The squad wants to clamp small accessories, such as a lamp, on top of the robot's boom. I need a short mounting rail for that.

It goes on the flat top of an aluminium tube 140 mm wide with 4 mm walls. The tube has two M4 threads on its centre line, 30 mm ahead of and behind the rail's middle. Nobody can reach inside the tube there, so it must go on from above.

The clamps close on two straight sides 40 mm apart. They have a cross key 10 mm wide and up to 4 mm deep, so that an accessory cannot creep along when the boom tilts. Two places for a key, 30 mm apart, are enough. Accessories weigh up to 2 kg.

The boom swings through every angle in rain and mud, and people lean on it in the van. We build 30 a year.

Clamp jaws need straight, parallel sides, and the keys need clean slots, so the rail is milled from a block of 6061-T6 and anodised.

It is 90 mm long and 40 mm wide. Two cross slots, 10 mm wide and 4 mm deep, lie 15 mm each side of the middle. That puts them between the screws, which sit at ±30 mm on full-height metal.

At 16 mm high, the sides still offer 12 mm below the slots' floors for the jaws. The two 4.5 mm holes go right through, so M4 screws are driven from above into the tube's wall. An M4 × 20 fills the 4 mm of thread there. A 2 kg accessory is about 20 N, which is little for two such screws.

The upright corners are rounded to 5 mm, for the people who lean on it. An arm meets the edges round the top and along the slots first, though, and milling alone would leave those sharp. They have a 0.5 mm chamfer, which still leaves a key 3.5 mm of straight wall in its slot. The short edges at the slots' ends, both upright and along the floors, are broken by hand before the rail is anodised.

The model, in CadQuery:

```python
"""Top rail."""

import cadquery as cq

CLEAR = {3: 3.4, 4: 4.5, 5: 5.5, 6: 6.6, 8: 9, 10: 11}
RAIL_W = 40
RAIL_H = 16
RAIL_PITCH = 30
TOP_RAIL = (668, 90)
BOTH = (-1, 1)


length = TOP_RAIL[1]
screwed_from_above = True

places = [(s * RAIL_PITCH, 0) for s in BOTH]
top = cq.Workplane("XY", origin=(0, 0, RAIL_H))

result = (
    cq.Workplane("XY")
    .box(length, RAIL_W, RAIL_H, centered=(True, True, False))
    .edges("|Z")
    .fillet(5)
    .copyWorkplane(top)
    .rarray(RAIL_PITCH, 1, length // RAIL_PITCH - 1, 1)
    .rect(10, RAIL_W)
    .cutBlind(-4)
    .edges(">Z")
    .chamfer(0.5)  # people lean on these; the edges at the slots' ends are broken by hand
    .copyWorkplane(top)
    .pushPoints(places)
    .hole(CLEAR[4] if screwed_from_above else 5, RAIL_H)
)
```
